Each side of a reclining camp chair's back needs one long member, which also drives the leg rest from its lower end. Take the main pivot bolt as datum and measure along the member.

- Main pivot: M8 bolt across the chair, between plates 22 mm apart with a 1 mm washer on each side.
- 138 mm below: a 6 mm rivet, parallel to the bolt, drives a link.
- 10 mm above: an M6 screw runs fore and aft.
- Cloth slides on over the top and is supported from 32 to 779 mm. A plug with a 2 mm head closes each end and reaches 11 mm inside.
- Brackets are welded on at 10, 168 and 701 mm.
- Estimated worst bending with a 150 kg sitter: 120 N·m, away from the holes.
- Outdoors; 120,000 a year.

The plates and washers leave 20 mm, which sets the diameter. The wall follows from the bending. A 20 × 1.4 mm tube has 356 mm³, so 120 N·m gives 337 MPa in S355, which yields at 355. A 1.2 mm wall would reach 382 MPa.

One straight tube serves as back post and crank, so nothing has to be joined at the main pivot. It runs from 155 mm below the bolt to 777 mm above it. The 17 mm below the link's rivet leaves room for the plug.

The bolt and rivet holes, 8.3 and 6.3 mm, run across the chair. The screw's 6.3 mm hole is square to them. At 10 mm spacing, the M6 screw passes the M8 bolt with 3 mm between them. The tube is sawn and drilled, then powder coated after the brackets are welded.

The model, in CadQuery:

```python
"""Upright."""

import cadquery as cq

UPRIGHT_TUBE = (20, 1.4)
HOLE_6 = 6.3
HOLE_8 = 8.3
UPRIGHT_X = 264
PLUG_ROOM = 17
CRANK = 138
UPRIGHT_TOP = 777
LINK_PIVOT = (UPRIGHT_X, 10)


def straight_tube(tube, start, end, holes):
    """Along x, with cross holes (x, d) along z."""
    diameter, wall = tube
    piece = (
        cq.Workplane("YZ", origin=(start, 0, 0))
        .circle(diameter / 2)
        .circle(diameter / 2 - wall)
        .extrude(end - start)
    )
    for x, d in holes:
        piece = piece.cut(
            cq.Workplane("XY").center(x, 0).circle(d / 2).extrude(diameter, both=True)
        )
    return piece


UPRIGHT_CUT = (UPRIGHT_TUBE, -CRANK - PLUG_ROOM, UPRIGHT_TOP, [(-CRANK, HOLE_6), (0, HOLE_8)])

upright = straight_tube(*UPRIGHT_CUT).cut(
    cq.Workplane("XZ")
    .center(LINK_PIVOT[1], 0)
    .circle(HOLE_6 / 2)
    .extrude(UPRIGHT_TUBE[0], both=True)
)

result = upright
```
